The heating wire of a furnace lies inside thick fibre insulation, while its electrical terminals sit outside in cooling air. This part carries the current between them. All distances are radial, from the furnace's axis.

- Inner end: join for good to a 2 mm FeCrAl wire that runs round the furnace at 130 mm. The wire may reach 1250 °C, in air.
- Way out: a straight ceramic bush of 4.4 mm bore, from 138 to 212 mm. The part is put in from outside, after the bush.
- Outer end: a ceramic terminal block is then pushed over it and seats at 212 mm. Its hole is 4 mm in diameter and 14 mm deep, with a clamping screw.
- Carry 17 A continuously, and make much less heat per millimetre than the heating wire does.
- The lead in the terminal has insulation for 260 °C.
- 100 pieces a year.

Little heat may arise beside the lead, so I use a thicker rod of the heating wire's own alloy. FeCrAl welds to the wire and survives in air at its temperature, which copper or plain steel would not.

The rod is 4 mm in diameter, which the bush's 4.4 mm bore lets through. Its outer 14 mm are turned down to 3.9 mm: at the full 4 mm it would have no play in the terminal's 4 mm hole, and the block might not go on. The rod has four times the wire's section, so it makes a quarter of the heat per millimetre: 17² × 1.45e-6 × 0.094 / 12.6e-6 = 3.1 W over its whole length. The hot wire also sends heat out along the rod, at about 20 W/(m K): 20 × 12.6e-6 × 1100 / 0.082 = 3.4 W. With half of the rod's own heat, some 5 W reach the terminal. I expect the terminal to run near 150 °C, which has to be tested.

It is sawn 94 mm long and reaches from 130 to 224 mm. That puts 12 mm in the terminal and leaves 2 mm before the hole's floor, so the block can seat fully. The turned end starts 2 mm inside the bush, which keeps its shoulder clear of the block. The rod is straight and nowhere thicker than 4 mm, as it must slide in through the bush.

A half-round notch of 2 mm diameter crosses the inner end and cradles the wire for welding. Two rods clamped end to end are drilled across their joint, which makes both notches at once.

The part in FreeCAD (millimetres):

```python
"""Heater tail. z = 0 is the terminal's seat, 212 mm from the furnace's axis, and z runs outward.

It brings about 5 W to its terminal, which is expected to run near 150 C in the cooling air.
"""

import FreeCAD as App
import Part
from FreeCAD import Vector

WIRE_D = 2
COIL_R = 130
TAIL_D = 4
END_D = 3.9  # leaves 0.1 of play in the terminal's hole
SHOULDER_Z = -2  # inside the bush, clear of the terminal
TERMINAL_R = 212
X = Vector(1, 0, 0)
Z = Vector(0, 0, 1)


def disc(d, z0, z1, at=Vector(0, 0, 0), out=Z):
    """A cylinder that runs from z0 to z1 along out, measured from at."""
    return Part.makeCylinder(d / 2, z1 - z0, at + out * z0, out)


tail = disc(TAIL_D, COIL_R - TERMINAL_R, SHOULDER_Z).fuse(disc(END_D, SHOULDER_Z, 12))
notch = disc(WIRE_D, -TAIL_D, TAIL_D, Vector(0, 0, COIL_R - TERMINAL_R), X)  # the wire is welded into this notch

result = tail.cut(notch)
Part.show(result)
```
